- Innermost of three concentric shafts in a robot's forearm; it drives the tool's own axis.
- z counts forward from the motors' mounting face.
- Rear: spur wheel, bore 12, z 30 to 52; then a 6201 bearing (12 x 32 x 10), z 52 to 62, free to slide in its housing.
- Front: a 6901 (12 x 24 x 6), z 764 to 770, locates the shaft. A mitre gear, bore 10, has its hub's back at z 775, with a spacer and a shim pack before it.
- Between the bearings it runs inside a turning tube of 20 bore.
- Torque 5 N m at peak, up to 2,550 rpm. A 59:1 reducer follows.
- 200 a year.

A long thin shaft at 2,550 rpm has to stay below its whirling speed, and that sets the diameter more than 5 N m does. At Ø17 over 710 mm between bearings it whirls at 1.57 × 5,170 × (0.017 / 4) / 0.71² = 68 Hz, or 4,100 rpm. Ø12 all along would whirl at 2,900, too close to the running speed. Ø17 also leaves 1.5 mm to the tube all round.

It is turned from C45, and the seats are ground.

- The 6901 stands against a Ø15 shoulder at 764.
- The rear bearing passes over the wheel's seat, so both share Ø12.01. That fit is too light to hold the wheel, and a circlip behind it does.
- Keys of 3 x 3 x 10 drive both gears.
- At peak torque the Ø17 length winds up by 0.3°, which the reducer cuts to 0.3 arcmin at the tool.

CAD program (build123d, mm):

```python
"""Twist shaft."""

from collections import namedtuple
from build123d import *

Keyway = namedtuple("Keyway", "key d middle")
Key = namedtuple("Key", "width height length sunk")
Gear = namedtuple("Gear", "module teeth start end eased", defaults=[0])  # eased: extra thinning of the teeth
Round = namedtuple("Round", "outside inside grooves", defaults=[(), ()])  # (radius, z) from end to end; grooves: (circlip, z of its lower flank)
Circlip = namedtuple("Circlip", "d groove thickness band lug")


def stepped(start, *steps):
    """A turned outline from (diameter, z at which it ends)."""
    ends = [start, *(z for _, z in steps)]
    return tuple((d / 2, z) for k, (d, _) in enumerate(steps) for z in ends[k:k + 2])


LEAD_IN = 0.5
PRESS = 0.02
JOURNAL = 0.01
KEY_3 = Key(3, 3, 10, 1.8)
CIRCLIP = {"Shaft circlip 10": Circlip(10, 9.6, 1, 1.8, 3.3), "Shaft circlip 12": Circlip(12, 11.5, 1, 1.8, 3.3),
           "Shaft circlip 30": Circlip(30, 28.6, 1.5, 3.5, 5),  # DIN 471
           "Bore circlip 24": Circlip(24, 25.2, 1.2, 2.6, 4.4), "Bore circlip 30": Circlip(30, 31.4, 1.2, 3, 4.8),  # DIN 472
           "Bore circlip 35": Circlip(35, 37, 1.5, 3.4, 5.4), "Bore circlip 55": Circlip(55, 58, 2, 5, 6.8)}
END_PLAY = 0.1  # of a circlip in its groove
WHEEL = {"roll": Gear(2, 65, 88, 104), "bend": Gear(2, 60, 52, 68), "twist": Gear(2, 46, 30, 46)}
TWIST_BEARING = (764, 770)
TWIST_SHAFT = Round(stepped(27, (12 + JOURNAL, 62), (17, 758), (15, TWIST_BEARING[0]), (12 + JOURNAL, TWIST_BEARING[1] - 0.2), (10 + PRESS, 789)),
                    grooves=[("Shaft circlip 12", WHEEL["twist"].start - CIRCLIP["Shaft circlip 12"].thickness - END_PLAY)])
TWIST_KEYS = [Keyway(KEY_3, 12, 39), Keyway(KEY_3, 10, 782)]
CUT = Mode.SUBTRACT


def point(axis, level, u, v):
    return {"X": Vector(level, u, v), "Y": Vector(u, level, v), "Z": Vector(u, v, level)}[axis[-1]]


def plane(axis, level):
    return {"X": Plane.YZ.offset(level), "Y": Plane.XZ.offset(-level), "Z": Plane.XY.offset(level)}[axis]


def outline(corners):
    """A polygon; a third number rounds that corner."""
    if sum(a[0] * b[1] - a[1] * b[0] for a, b in zip(corners, [*corners[1:], corners[0]])) < 0:
        corners = corners[::-1]
    with BuildSketch(mode=Mode.PRIVATE) as sketch:
        Polygon(*[c[:2] for c in corners], align=None)
        for u, v, radius in (c for c in corners if len(c) > 2):
            fillet(sketch.vertices().sort_by_distance((u, v, 0))[0], radius)
    return sketch.sketch


def oblong(u0, u1, v0, v1, radius=0):
    return outline([(*p, radius) if radius else p for p in ((u0, v0), (u1, v0), (u1, v1), (u0, v1))])


def prism(sketch, axis, start, end, mode=Mode.ADD, draft=0, edge=0):
    """Extrudes a sketch along an axis; edge rounds the rim of its far end."""
    way = point(axis, 1 if end > start else -1, 0, 0)
    faces = [f if f.normal_at().dot(way) > 0 else -f for f in (plane(axis, start) * sketch).faces()]
    with BuildPart(mode=Mode.PRIVATE) as feature:
        extrude(faces, abs(end - start), dir=way)
        if draft:
            walls = [f for f in feature.faces() if abs(f.normal_at().dot(way)) < 0.01]
            add(feature.solid().draft(walls, Plane(point(axis, start, 0, 0), z_dir=way), draft), mode=Mode.REPLACE)
        if edge:
            fillet(feature.edges().group_by(Axis((0, 0, 0), way))[-1], edge)
    return feature.part if mode == Mode.PRIVATE else add(feature.part, mode=mode)


def spun(corners, axis="Z", centre=(0, 0), mode=Mode.ADD):
    """Revolves (radius, level) corners about an axis."""
    origin, along, across = point(axis, 0, *centre), point(axis, 1, 0, 0), point(axis, 0, -1, 0)
    return revolve(Plane(origin, x_dir=across, z_dir=across.cross(along)) * outline(list(corners)), Axis(origin, along), mode=mode)


def broken(line, sign, size=LEAD_IN):
    """A turned outline with a chamfer on each square corner that stands out; sign is -1 in a bore."""
    padded = [(line[0][0] - sign * 9, line[0][1]), *line, (line[-1][0] - sign * 9, line[-1][1])]
    result = []
    for (r0, z0), (r, z), (r1, z1) in zip(padded, padded[1:], padded[2:]):
        if z0 == z and r1 == r and sign * (r - r0) > size:
            result += [(r - sign * size, z), (r, z + size)]
        elif r0 == r and z1 == z and sign * (r - r1) > size:
            result += [(r, z - size), (r - sign * size, z)]
        else:
            result.append((r, z))
    return result


def solid_of(line):
    return [(0, line[0][1]), *line, (0, line[-1][1])]


def bore_line(shape, size=LEAD_IN):
    line = broken(shape.inside, -1, size)
    return line if shape.inside[-1][1] == shape.outside[-1][1] else [*line[:-2], shape.inside[-1]]


def turn(shape):
    spun(solid_of(broken(shape.outside, 1)))
    if shape.inside:
        spun(solid_of(bore_line(shape)), mode=CUT)
    for name, z in shape.grooves:
        clip = CIRCLIP[name]
        revolve(Plane.XZ * oblong(clip.d - clip.groove / 2, clip.groove / 2, z, z + clip.thickness + END_PLAY), Axis.Z, mode=CUT)


def key_outline(key, middle=0):
    with BuildSketch(mode=Mode.PRIVATE) as sketch:
        with Locations((0, middle)):
            SlotOverall(key.length, key.width, rotation=90)
    return sketch.sketch


shape = TWIST_SHAFT
keyways = TWIST_KEYS

with BuildPart() as piece:
    turn(shape)
    for key, d, middle in keyways:
        prism(key_outline(key, middle), "X", d / 2 - key.sunk, d / 2 + 1, CUT)

result = piece.part
```
